On a barrow's axle, something must keep the wheel centred between its two brackets without ever gripping it. A fixed 20 mm steel sleeve runs between the brackets. With the wheel in the middle, 28 mm of sleeve is bare on each side, between the end of an acetal bush, about 26 mm across and turning with the wheel, and the flat steel bracket. The wheel should float by 1 to 2 mm in all. Side thrust may reach about 480 N when the barrow leans or slews. Mud and water get in, and two are used on each of 100,000 barrows a year.

This is a loose ring that carries only side thrust, so a piece of plastic tube is enough. HDPE does not rust, and it can slip against both the bush and the bracket.

It is sawn 27 mm long, 1 mm less than the room on each side, which gives the wheel 2 mm of float in all. The tube is 26 mm across, to match the bush's end, with a 2.5 mm wall. Its 21 mm bore slides freely over the 20 mm sleeve. At 480 N the end faces see less than 3 MPa. A plain sawn tube needs no mould.

The part in CadQuery (millimetres):

```python
"""Spacer."""

import cadquery as cq

OVER_BUSHES = 96
BRACKET_GAP = 152  # the brackets are welded 0.6 wider apart, and the bolt draws them in onto the sleeve
SPACER_D, SPACER_WALL, END_FLOAT = 26, 2.5, 2
SPACER_L = (BRACKET_GAP - END_FLOAT - OVER_BUSHES) / 2
diameter = SPACER_D
wall = SPACER_WALL
length = SPACER_L

result = (
    cq.Workplane("XY")
    .circle(diameter / 2)
    .circle(diameter / 2 - wall)
    .extrude(length)
)
```
